- Holds the outer end of a fixed shaft and the chain drive of a drone dock's cover, inside a closed pedestal.
- Datum: the shaft's axis, on the pedestal wall.
- Shaft: M30 end with flats 27 apart, top and bottom; its shoulder stands 33 off the wall. An arm that fits the flats, outside the bridge, carries a 6 mm dowel, 42 from the axis, 45° down to the rear, which keeps it level.
- Wall studs: M6, 86.5 each side, at +26, -48 and -228.
- Motor: 176.2 below, on four M6, 50 x 104; its 62 mm sprocket enters through the bridge.
- Lock solenoid: 25 mm body, 47 in front of the axis, two M4 42 apart upright.
- The chain's link is closed by hand between -45 and -105.
- Junction box on the front side: two M3, 84 apart upright, 117 below, 21 off the wall.
- Loads: 200 N on the shaft, up to 675 N of chain pull, 3.7 kN at the solenoid when the cover is forced.
- 300 a year.

Shaft, motor and lock all react against the same chain wheel, so I put them on one piece. It is a hat section in 3 mm stainless 304, laser cut and folded: a web 144 mm wide, standing 33 mm clear of the wall where the shaft's shoulder meets it, and two 25 mm feet on the six studs. It runs from 38 mm above the axis to 242 mm below, past the motor's lowest screws.

The forced lock is the worst load. 3.7 kN on a 25 mm body in 3 mm sheet is about 50 MPa of direct bearing pressure, and the two screws must keep the solenoid from tipping.

The shaft's hole has flats with 0.2 mm of play, which is too loose to level anything. The dowel does that, so only its hole is reamed. A 76 mm hole passes the sprocket, and a 110 x 60 mm window lets fingers reach the chain's link. Motor and solenoid screw into pressed-in nuts.

CAD program (CadQuery, mm):

```python
"""Drive bridge. Its origin is the datum; x runs to the rear, y up, z away from the wall."""

import math
import cadquery as cq


def sin(degrees):
    return math.sin(math.radians(degrees))


def cos(degrees):
    return math.cos(math.radians(degrees))


CLEAR = {3: 3.4, 4: 4.5, 5: 5.5, 6: 6.6}  # clearance holes, ISO 273
CLINCH = {3: (4.2, 6.3, 1.5), 4: (5.4, 7.9, 2), 5: (6.4, 8.7, 2), 6: (8.7, 11, 4)}  # hole, body, height
SHEET = 2
PLATE = 3
TRUNNION_THREAD = 30
TRUNNION_FLATS = 27
ARM_REACH = 42
ARM_ANGLE = -45
ARM_PLAY = 0.03
DOWEL_D = 6
DOWEL_HOLE = DOWEL_D + ARM_PLAY
BRIDGE_X, BRIDGE_Y, BRIDGE_FOOT_Y, BRIDGE_STUD_Y = 35, 72, 97, 86.5  # the first from the wall's far side, 2 behind the datum; the others from the axis
BRIDGE_TOP = 38
DRIVE_BRIDGE_LOW = -242
BRIDGE_STUD_Z, LINK_WINDOW = (26, -48, -228), (55, -105, -45)
CHAIN_PITCH = 9.525
CHAIN_LINKS = 66
PINION_TEETH, WHEEL_TEETH = 19, 38
CHAIN_RUN = CHAIN_LINKS - (PINION_TEETH + WHEEL_TEETH) / 2
CHAIN_CENTRES = CHAIN_PITCH / 4 * (CHAIN_RUN + math.sqrt(CHAIN_RUN ** 2 - 2 * ((WHEEL_TEETH - PINION_TEETH) / math.pi) ** 2))
MOTOR_SLOTS = (50, 104)
BOLT_R = 47
SOLENOID_D = 25
SOLENOID_HOLES = 42
DRIVE_BOX_AT = (-117, 21)  # on the drive bridge's front leg: from the axis, and from the wall
BOX_HOLES = 84
SIDES = (1, -1)


def window(half, low, high, radius, depth):
    return (
        cq.Workplane(origin=(0, (low + high) / 2, 0))
        .rect(2 * half, high - low)
        .extrude(depth)
        .edges("|Z")
        .fillet(radius)
    )


def double_d(d, flats, depth):
    return cq.Workplane().circle(d / 2).extrude(depth).intersect(cq.Workplane().rect(d, flats).extrude(depth))


def bends(corners):
    """Picks the edges whose distance from the axis and height are among corners."""
    return lambda e: (round(abs(e.Center().x), 3), round(e.Center().z, 3)) in corners


BRIDGE_STUD_AT = [(s * BRIDGE_STUD_Y, z) for z in BRIDGE_STUD_Z for s in SIDES]
DOWEL_AT = (ARM_REACH * cos(ARM_ANGLE), ARM_REACH * sin(ARM_ANGLE))
BRIDGE_H = BRIDGE_X + PLATE - SHEET
BOLT_AT, SOLENOID_SCREW_AT = (-BOLT_R, 0), [(-BOLT_R, s * SOLENOID_HOLES / 2) for s in SIDES]
DRIVE_BOX_FACE = cq.Plane(origin=(-BRIDGE_Y, *DRIVE_BOX_AT), xDir=(0, 1, 0), normal=(-1, 0, 0))
low = DRIVE_BRIDGE_LOW
inside = BRIDGE_Y - PLATE

hat = (
    cq.Workplane("XZ", origin=(0, BRIDGE_TOP, 0))
    .polyline([
        (BRIDGE_FOOT_Y, PLATE), (BRIDGE_Y, PLATE), (BRIDGE_Y, BRIDGE_H),
        (-BRIDGE_Y, BRIDGE_H), (-BRIDGE_Y, PLATE), (-BRIDGE_FOOT_Y, PLATE),
        (-BRIDGE_FOOT_Y, 0), (-inside, 0), (-inside, BRIDGE_H - PLATE),
        (inside, BRIDGE_H - PLATE), (inside, 0), (BRIDGE_FOOT_Y, 0),
    ])
    .close()
    .extrude(BRIDGE_TOP - low)
)
hat = hat.edges("|Y").filter(bends([(inside, 0), (BRIDGE_Y, BRIDGE_H)])).fillet(2 * PLATE)
hat = hat.edges("|Y").filter(bends([(BRIDGE_Y, PLATE), (inside, BRIDGE_H - PLATE)])).fillet(PLATE)

hat = hat.cut(double_d(TRUNNION_THREAD + 0.2, TRUNNION_FLATS + 0.2, BRIDGE_H))
hat = hat.cut(cq.Workplane().pushPoints([DOWEL_AT]).circle(DOWEL_HOLE / 2).extrude(BRIDGE_H))  # reamed
hat = hat.cut(cq.Workplane().pushPoints(BRIDGE_STUD_AT).circle(CLEAR[6] / 2).extrude(BRIDGE_H))

motor = cq.Workplane(origin=(0, -CHAIN_CENTRES, 0))
hat = hat.cut(motor.circle(38).extrude(BRIDGE_H))  # passes the pinion
hat = hat.cut(motor.rarray(*MOTOR_SLOTS, 2, 2).circle(CLINCH[6][0] / 2).extrude(BRIDGE_H))
hat = hat.cut(window(*LINK_WINDOW, 8, BRIDGE_H))  # the chain's link is closed through it
hat = hat.cut(cq.Workplane().pushPoints([BOLT_AT]).circle((SOLENOID_D + 0.2) / 2).extrude(BRIDGE_H))
hat = hat.cut(cq.Workplane().pushPoints(SOLENOID_SCREW_AT).circle(CLINCH[4][0] / 2).extrude(BRIDGE_H))

hat = hat.cut(
    cq.Workplane(DRIVE_BOX_FACE)
    .pushPoints([(s * BOX_HOLES / 2, 0) for s in SIDES])
    .circle(3 / 2)
    .extrude(-PLATE)
)

result = hat
```
